A robot carries paint racks by one corner. You design the shelf that the rack's 3 mm sheet tab lies on, at the foot of the gripper.

Zero is the tool axis on the shelf's upper face, and Z points down. A square aluminium tube, 60 mm outside and 52 inside, is welded on there. A fitter's key and four M6 screws with 10 mm heads, at X and Y ±17.7, must pass up through it.

Three headed pins hold the rack, two in the tab and the outermost in a 3 mm gusset, at (88, 28), (88, −28) and (228, −120). Each has a 12 mm shank with an M6 thread in its end, and needs 2 mm of side support. At (51, 0) a 12 mm clamp nose comes down through the tab and 6 mm further, to lock the rack.

The outermost pin may be pulled with 240 N. Keep it light, since the arm lifts it every time. 300 a year.

The three pins lie in one direction from the tube, so the shelf is a tongue that reaches only there. Its outline wraps the tube and tapers to a 26 mm radius beyond the far pin. That saves weight against a rectangle.

I use 8 mm of 6061, which welds to the tube and can be laser-cut. At the tube's edge the tongue is about 109 mm wide, but the tube holds only 60 mm of it, so I count no more: 240 N × 198 mm / (60 × 8² / 6) = 74 MPa of bending. The far pin also lies 120 mm to the side, which adds a twist of 3 × 240 N × 120 mm / (60 × 8²) = 22.5 MPa. Together that is √(74² + 3 × 22.5²) = 84 MPa. Aluminium softened by welding yields at about 110 MPa, so it holds a single pull, with 1.3 in hand. It doesn't hold one with every rack, and nothing in the brief rules that out: the edge of a fillet weld in aluminium bears about 25 MPa two million times, and so 84 MPa only 2,000,000 × (25 / 84)³ = 53,000 times, or 900 hours at a rack a minute. So the shelf as drawn misses its load. It must become 16 mm thick, which brings 84 × (8 / 16)² = 21 MPa, and costs longer pin screws and about 0.6 kg more to lift. An 8 mm shelf that is already at work must be looked at for cracks every week, along the weld at the tube's front edge. The thickness also swallows the clamp's 6 mm nose, in a 12.5 mm hole.

Each pin sits in a milled seat, 12 mm wide and 2 mm deep, so the seat takes side loads and not the screw. A 6.6 mm hole lets the M6 screw come from below.

Under the tube is a 48 mm square opening. It passes the flange screws and leaves 2 mm of ledge inside the tube's wall.

The part in OpenSCAD (millimetres):

```openscad
// Gripper sole. Z points down from its upper face; RACK_PINS are given as seen from above, so their Y is reversed.

$fn = 96;
eps = 0.01;

CLEAR_M6 = 6.6;

SOLE_T = 8;
CYLINDER_X = 51;
NOSE_HOLE = 12.5;
RACK_PINS = [[88, -28], [88, 28], [228, 120]];
RACK_PIN_D = 12;
RACK_PIN_SEAT = 2;

// The face that a string encloses round circles [x, y, r]
module string_round(circles) {
    hull()
        for (c = circles)
            translate([c[0], c[1]]) circle(r = c[2]);
}

// A rounded rectangle
module oblong(length, width, r) {
    offset(r = r) square([length - 2 * r, width - 2 * r], center = true);
}

// A tongue that reaches under the rack toward its middle
module sole_blank() {
    difference() {
        string_round([[-26, -32, 10], [250, -130, 26], [98, 34, 10], [-26, 32, 10]]);
        oblong(48, 48, 4);
    }
}

// Holes from the upper face down
module holes(spots, d, depth) {
    mirror([0, 1, 0])
        for (p = spots)
            translate([p[0], p[1], -eps]) cylinder(d = d, h = depth + eps);
}

difference() {
    linear_extrude(SOLE_T) sole_blank();

    // rack pin seats
    holes(RACK_PINS, RACK_PIN_D, RACK_PIN_SEAT);
    // rack pin screws
    holes(RACK_PINS, CLEAR_M6, SOLE_T + 1);
    // jaw's nose
    holes([[CYLINDER_X, 0]], NOSE_HOLE, SOLE_T + 1);
}
```
